A six-axis welding arm stands on this part. Measure from the centre of its underside, x forward.

- Below: a pedestal with four M16 threads on a 260 mm square and two 10 mm dowels, 12 mm proud, at (100, −128) and (−100, 128).
- Above: the waist reducer's fixed output, 156 mm across, its face at height 125, with eight M10 threads on a 120 mm circle. It holds grease. A 45 mm cable tube turns in its middle, in a 62 × 7 mm seal.
- The reducer's case turns above height 133, 182 mm across, and 222 mm above 153. A skirt of 131 mm inner radius hangs round it down to 134.
- Front: a stop block at x = 145, height 89, four M12 on 40 × 32 mm, pushed sideways with 28 kN on its horn, between heights 123 and 143. The tongue that pushes it swings round with the skirt, above height 123 and outside a radius of 148 mm.
- Rear: a 150 × 100 mm connector box at x = −149, height 68, M5 screws on 132 × 82 mm.
- Underside: a 2 mm steel cover, 246 mm across, sunk 5 mm deep, with six M4 screws on a 230 mm circle.
- Inside, screwed in from below at height 88: the harness's clip, M6, at (−88, −8), and an earth screw, M6, at (−84, 36).
- Left: at the waist's zero, a 6 mm setting pin goes through the skirt into the drum at height 142.

A 30 mm harness lies inside in one turn. Overturning moment: 1,350 N m. 150 a year.

The part has to be a stiff stand and a cable drum at once, with faces on four sides. Sand-cast iron gives that shape in one piece at 150 a year.

It is a drum with walls of 8 to 11 mm on a 22 mm foot, open below so the harness can be laid in. The foot's lugs put the M16 bolts outside the drum: 1,350 N m over 260 mm is 2.6 kN on each of two bolts.

A deck 23 mm thick carries the reducer. Its top has a 5 mm deep pilot for the 156 mm output, an O-ring groove inside the bolt circle to hold the grease, and the 62 mm seal bore. Below it, about 240 mm of clear width takes the cable's turn.

The upper drum is slightly tapered and stays about 3 mm inside the skirt. A solid boss takes the stop's M12 threads, and a neck with a 112 × 66 mm opening leads to the box. Four 8 mm holes drain the deck and also hold the casting for milling.

The stop's and the box's faces are cast with 2.5 mm more iron, milled off to x = 145 and −149. Cast to size, they would stay rough, and the stop block would bear its 28 kN on a few high spots. The eight M10 heads under the deck hold the arm, and on raw iron they would sit askew and could work loose. So their holes have 18 mm spot faces, 2 mm deep, which leave 21 mm of the deck under each head.

The model, in build123d:

```python
"""Base."""

import functools
import math
from collections import namedtuple
from build123d import *

X, Y, Z, ORIGIN = Vector(1, 0, 0), Vector(0, 1, 0), Vector(0, 0, 1), Vector(0, 0, 0)
CUT = Mode.SUBTRACT
LEAD_IN = 0.5
STOCK = 2.5
PITCH = {2.5: 0.45, 3: 0.5, 4: 0.7, 5: 0.8, 6: 1, 8: 1.25, 10: 1.5, 12: 1.75, 16: 2}  # ISO 261 coarse
CLEARANCE = {2.5: 2.9, 3: 3.4, 4: 4.5, 5: 5.5, 6: 6.6, 8: 9, 10: 11, 12: 13.5, 16: 17.5}  # ISO 273 medium
COUNTERBORE = {3: 6, 4: 8, 5: 10, 6: 11, 8: 15, 10: 18, 12: 20, 16: 30}
Servo = namedtuple("Servo", "square stator brake encoder pilot pilot_h pcd m flange shaft shaft_l key facing")
SERVO_110 = Servo(110, 120, 40, 32, 95, 5, 130, 8, 12, 19, 45, 6, -1)  # 1.5 kW, 5 N m at 9 A
Cyclo = namedtuple("Cyclo", "flange body back thick case face carrier pcd m n out_pcd out_m out_n bore wall servo")
CYCLO_HOLLOW = Cyclo(222, 182, 15, 25, 45, 53, 156, 204, 10, 8, 120, 10, 8, 50, 67, SERVO_110)
O_CORD = 2
J1_FACE_SEAL = (80, O_CORD)
GLANDS = {1.5: (2.1, 1.1), 2: (2.8, 1.5)}  # cord: the groove's width and depth, for a quarter of squeeze
BASE_BOLTS, BASE_FOOT, BASE_FOOT_T, BASE_R, BASE_H, BASE_DECK = 260, 298, 22, 131, 158, 102
BASE_COVER_D = 246
BASE_COVER_Z = 5
BASE_COVER_PCD = 230
NECK_X = -149
BOX_W = 150
BOX_H = 100
BOX_Z = 68
BLOCK_X = 145
BLOCK_Z = 89
BLOCK = (70, 62)
BLOCK_SCREWS = (40, 32)
DOWEL, BASE_DOWELS = (10, 24), [Vector(100, -128), Vector(-100, 128)]  # ISO 2338
SKIRT_Z = 134
TURRET_Z = 178
DECK_Z = 232
J1_FACE_Z = TURRET_Z - CYCLO_HOLLOW.face
TUBE_SEAL = (45, 62, 7)
JUNCTION_Y = -134
SHELF_Z = 127
SERVICE_T = 4
FEEDER_Y = (-70, 60)
BRACKET_T = 4
BASE_EARTH = Vector(-84, 36, 88)
BUSH_D = 30
TRUNK_D = 27
FEEDER_D = 24
RETURN_D = 25
BRANCH_D = 10
POST_L = 48
CRADLE_T = 10
CRADLE_TOP = 99
Drilled = namedtuple("Drilled", "at out d depth tap tap_depth flat ream", defaults=(0, 0, False, False))
Pocket = namedtuple("Pocket", "floor out w h r depth core fit angle lead_in", defaults=(0, False, 0, LEAD_IN))
Gland = namedtuple("Gland", "floor out r width depth")


def facing(at, out, angle=0):
    """The plane through a point with that normal, turned about it by angle."""
    out = Vector(out).normalized()
    across = Y if abs(out.X) > 0.99 else (X - out * out.X).normalized()
    return Plane(Vector(at), x_dir=across.rotate(Axis(ORIGIN, out), angle), z_dir=out)


def toward(at, out, angle=0):
    return facing(at, out, angle).location


def polar(r, angle):
    return r * math.cos(math.radians(angle)), r * math.sin(math.radians(angle))


def ring(centre, out, pcd, count, start=0):
    """Points on a bolt circle."""
    plane = facing(centre, out)
    return [plane.from_local_coords(polar(pcd / 2, start + 360 * k / count)) for k in range(count)]


def grid(centre, out, w, h):
    """The corners of a rectangle, or the ends of a line if a side is 0."""
    plane = facing(centre, out)
    return [plane.from_local_coords(p) for p in sorted({(a * w / 2, b * h / 2) for a in (-1, 1) for b in (-1, 1)})]


def outline(corners):
    """A face from corners (x, y) or (x, y, radius)."""
    points, ends, edges = [Vector(*c[:2]) for c in corners], [], []
    for k, corner in enumerate(corners):
        here = points[k]
        back, on = (points[k - 1] - here).normalized(), (points[(k + 1) % len(points)] - here).normalized()
        radius, half = corner[2] if len(corner) > 2 else 0, math.radians(back.get_angle(on)) / 2
        middle = here + (back + on).normalized() * (radius / math.sin(half) - radius) if radius else None
        ends.append((here + back * (radius / math.tan(half)), middle, here + on * (radius / math.tan(half))))
    for k, (start, middle, end) in enumerate(ends):
        if (start - ends[k - 1][2]).length > 1e-6:
            edges.append(Edge.make_line(ends[k - 1][2], start))
        if middle is not None:
            edges.append(Edge.make_three_point_arc(start, middle, end))
    face = Face(Wire(edges))
    return face if face.normal_at().Z > 0 else -face


def inset(corners, by):
    """Anticlockwise corners (x, y, radius) moved inward."""
    points, moved = [Vector(*c[:2]) for c in corners], []
    for k, corner in enumerate(corners):
        a, b = (points[k] - points[k - 1]).normalized(), (points[(k + 1) % len(points)] - points[k]).normalized()
        p = points[k] + Z.cross(a + b) * (by / (1 + a.dot(b)))
        moved.append((p.X, p.Y, max(corner[2] - math.copysign(1, a.cross(b).Z) * by, 2)))
    return moved


def panel(x0, x1, y0, y1, r=0):
    return outline([(x0, y0, r), (x1, y0, r), (x1, y1, r), (x0, y1, r)])


def centred(w, h, r=0, at=(0, 0)):
    return panel(at[0] - w / 2, at[0] + w / 2, at[1] - h / 2, at[1] + h / 2, r)


def level(axis, at):
    """The sketch plane across an axis: (y, z) across X, (x, z) across Y, (x, y) across Z."""
    return Plane.YZ.offset(at) if axis == X else Plane.XZ.offset(-at) if axis == Y else Plane.XY.offset(at)


def slab(sketch, axis, start, end, mode=Mode.ADD):
    """Extrudes a sketch between two stations of an axis."""
    extrude(level(axis, min(start, end)) * sketch, abs(end - start), dir=axis, mode=mode)


def blend(axis, stations, mode=Mode.ADD):
    """A ruled loft through (station, sketch)."""
    loft([level(axis, at) * sketch for at, sketch in stations], ruled=True, mode=mode)


def rod(at, way, d, length, mode=Mode.ADD):
    extrude(Face(Wire.make_circle(d / 2, facing(at, way))), length, dir=Vector(way).normalized(), mode=mode)


def turned(profile, at=ORIGIN, way=Z, mode=Mode.ADD):
    """Revolves a profile (r, z) about a line."""
    revolve(toward(at, way) * (Plane.XZ * outline(profile)), Axis(Vector(at), way), mode=mode)


def plain(points, out, d, depth):
    """Flat-bottomed or through holes."""
    return [Drilled(Vector(p), out, d, depth, flat=True) for p in points]


def clear(points, out, m, depth, sink=0):
    """Clearance holes for a screw size, counterbored sink deep."""
    return (plain(points, out, COUNTERBORE[m], sink) if sink else []) + [Drilled(Vector(p), out, CLEARANCE[m], depth) for p in points]


def tapped(points, out, m, depth):
    """Tapped holes, drilled two pitches past the thread."""
    return [Drilled(Vector(p), out, round(m - PITCH[m] + 0.01, 1), depth + 2 * PITCH[m], m, depth) for p in points]


def reamed(points, out, d, depth):
    """H7 holes for pins."""
    return [Drilled(Vector(p), out, d, depth, ream=True) for p in points]


def zero_hole(at, out, d=4, depth=8):
    """At the waist's zero, the setting pin goes through the skirt into this hole."""
    return reamed([at], out, d, depth)


def drill(holes):
    """Cuts holes; threads stand at their major diameter."""
    for wide in sorted({h.d for h in holes}, reverse=True):
        tools = []
        for h in (h for h in holes if h.d == wide):
            r, point = h.d / 2, 0 if h.flat else 0.3 * h.d
            mouth = [(h.tap / 2, 0), (h.tap / 2, -h.tap_depth), (r, -h.tap_depth)] if h.tap else [(r, 0)]
            tools.append(toward(h.at, h.out) * Solid.revolve(Plane.XZ * outline([(0, 0), *mouth, (r, -h.depth), (0, -h.depth - point)]), 360, Axis.Z))
        add(tools, mode=CUT)


def seat(floor, out, d, depth, core=0, fit=False):
    """A round machined face or bore over a cored hole; a fit has a lead-in."""
    return Pocket(Vector(floor), out, d, d, d / 2, depth, core, fit)


def flat(floor, out, w, h, depth=STOCK, r=10, angle=0):
    """A machined flat, pocket or slot."""
    return Pocket(Vector(floor), out, w, h, r, depth, angle=angle)


def gland(face, out, seal):
    """An O-ring's groove in a face."""
    width, depth = GLANDS[seal[1]]
    return Gland(face - out * depth, out, sum(seal) / 2, width, depth)


def groove(g):
    turned([(g.r - g.width / 2, 0), (g.r + g.width / 2, 0), (g.r + g.width / 2, g.depth), (g.r - g.width / 2, g.depth)], g.floor, g.out, CUT)


def machine(pockets):
    for p in pockets:
        if p.fit:
            turned([(0, 0), (p.r, 0), (p.r, p.depth - p.lead_in), (p.r + p.lead_in, p.depth), (0, p.depth)], p.floor, p.out, CUT)
        elif p.w == p.h == 2 * p.r:
            rod(p.floor, p.out, p.w, p.depth, CUT)
        else:
            extrude(facing(p.floor, p.out, p.angle) * centred(p.w, p.h, p.r), p.depth, dir=p.out, mode=CUT)


J2_CLIP_WAY = Vector(math.sin(math.radians(32)), 0, math.cos(math.radians(32)))
POSTS = {"deck": ("turret", Vector(-22, -98, DECK_Z + 2), Z), "side": ("turret", Vector(88, -134, 252), -Y),
         "elbow": ("elbow", Vector(20, -39, SHELF_Z + BRACKET_T), Z), "cradle": ("cradle", Vector(105, 62, CRADLE_TOP - CRADLE_T), -Z)}
CLIPS = {"base": ("ground", Vector(-88, -8, BASE_EARTH.Z), -Z, X, BUSH_D),
         "deck": ("turret", POSTS["deck"][1] + Z * POST_L, Z, -Y, TRUNK_D),
         "side": ("turret", POSTS["side"][1] - Y * POST_L, -Y, J2_CLIP_WAY, TRUNK_D),
         "arm low": ("upper arm", Vector(22, -170, 150), -Y, Z, TRUNK_D),
         "arm high": ("upper arm", Vector(22, -137, 482), -Y, Z, TRUNK_D),
         "elbow": ("elbow", Vector(37, JUNCTION_Y - SERVICE_T, 150), -Y, Z, TRUNK_D),
         "roll": ("elbow", POSTS["elbow"][1] + Z * POST_L, Z, X, BRANCH_D),
         "shelf": ("elbow", Vector(50, 8, SHELF_Z - 16), -Z, -Y, BRANCH_D),
         "cradle": ("cradle", POSTS["cradle"][1] - Z * POST_L, -Z, -X, RETURN_D),
         "case": ("elbow", Vector(-165, FEEDER_Y[0], 190), -Y, -X, FEEDER_D)}


def clip_hole(name, depth=12):
    return tapped([CLIPS[name][1]], CLIPS[name][2], 6, depth)


BOX_SCREWS = grid((NECK_X, 0, BOX_Z), -X, BOX_W - 18, BOX_H - 18)
J1_ZERO_Z = SKIRT_Z + 8
BASE_POCKETS = [flat(ORIGIN, -Z, BASE_FOOT + 10, BASE_FOOT + 10)._replace(core=140), seat(Z * BASE_COVER_Z, -Z, BASE_COVER_D + 2, BASE_COVER_Z, 210),
                seat((0, 0, J1_FACE_Z + 5), Z, 184, STOCK, 140),
                seat((0, 0, J1_FACE_Z), Z, CYCLO_HOLLOW.carrier, 5, 52, True), seat((0, 0, J1_FACE_Z - TUBE_SEAL[2]), Z, TUBE_SEAL[1], TUBE_SEAL[2], 52, True),
                flat((BLOCK_X, 0, BLOCK_Z), X, BLOCK[0] + 24, BLOCK[1] + 22), flat((NECK_X, 0, BOX_Z), -X, BOX_W + 24, BOX_H + 60)]  # the last two face the stop's boss and the box's neck
BASE_COVER_SCREWS = ring(Z * BASE_COVER_Z, Z, BASE_COVER_PCD, 6)
BASE_GLAND = gland(Z * J1_FACE_Z, Z, J1_FACE_SEAL)
BASE_HOLES = (clear(grid(Z * BASE_FOOT_T, Z, BASE_BOLTS, BASE_BOLTS), Z, 16, BASE_FOOT_T, 2)
              + clear(ring(Z * BASE_DECK, -Z, CYCLO_HOLLOW.out_pcd, CYCLO_HOLLOW.out_n), -Z, 10, 28, 2) + tapped(BASE_COVER_SCREWS, -Z, 4, 8)
              + tapped(BOX_SCREWS, -X, 5, 11) + [h for p in grid((BLOCK_X, 0, BLOCK_Z), X, *BLOCK_SCREWS) for h in tapped([p], X, 12, 23 if p.Z > BLOCK_Z else 32)]
              + clip_hole("base") + tapped([BASE_EARTH], -Z, 6, 14) + reamed(BASE_DOWELS, -Z, DOWEL[0], DOWEL[1] / 2 + 2) + zero_hole((0, BASE_R - 2, J1_ZERO_Z), Y, 6, 11))
BASE_DRAINS = [Drilled(p, -Z, 8, 16) for p in ring(Z * BASE_DECK, -Z, 202, 4, 45)]  # they also hold it for milling


@functools.cache
def base_casting():
    """A drum on a four-lugged foot, open below, with the reducer's deck inside and a neck for the connector box."""
    half, waist = BASE_FOOT / 2, BASE_R + 4
    with BuildPart() as part:
        corner = [(waist, 70, 30), (half, 108, 20), (half, half, 19), (108, half, 20), (70, waist, 30)]
        foot = [(*tuple(Vector(x, y).rotate(Axis.Z, a))[:2], r) for a in (0, 90, 180, 270) for x, y, r in corner]
        blend(Z, [(-STOCK, outline(foot)), (BASE_FOOT_T, outline(inset(foot, 0.6)))])
        turned([(0, 0), (BASE_R + 3, 0), (BASE_R + 3, BASE_FOOT_T), (BASE_R, BASE_FOOT_T + 6), (BASE_R - 3, BASE_H, 3), (0, BASE_H)])
        slab(panel(-BOX_W / 2 - 2, BOX_W / 2 + 2, 0, BOX_Z + BOX_H / 2 + 2, 8), X, NECK_X - STOCK, -90)
        slab(centred(BLOCK[0] + 4, BLOCK[1] + 2, 6, (0, BLOCK_Z)), X, 110, BLOCK_X + STOCK)
        turned([(0, -STOCK), (108, -STOCK), (108, 14), (121, 28, 6), (120, BASE_DECK, 8), (0, BASE_DECK)], mode=CUT)
        turned([(0, 90), (28, 90), (28, J1_FACE_Z + STOCK), (75, J1_FACE_Z + STOCK), (75, J1_FACE_Z + 5 + STOCK), (87, J1_FACE_Z + 5 + STOCK),
                (89, 114, 5), (118, 114, 5), (119.5, BASE_H), (0, BASE_H)], mode=CUT)
        slab(centred(112, 66, 10, (0, 63)), X, NECK_X - STOCK, -95, CUT)
        for at in (CLIPS["base"][1], BASE_EARTH):  # bosses for the harness clip and the earth screw
            turned([(0, 0), (9, 0), (10, BASE_DECK + 2 - at.Z), (0, BASE_DECK + 2 - at.Z)], at)
    return part.part


with BuildPart() as part:
    add(base_casting())
    machine(BASE_POCKETS)
    groove(BASE_GLAND)
    drill(BASE_HOLES + BASE_DRAINS)

result = part.part
```
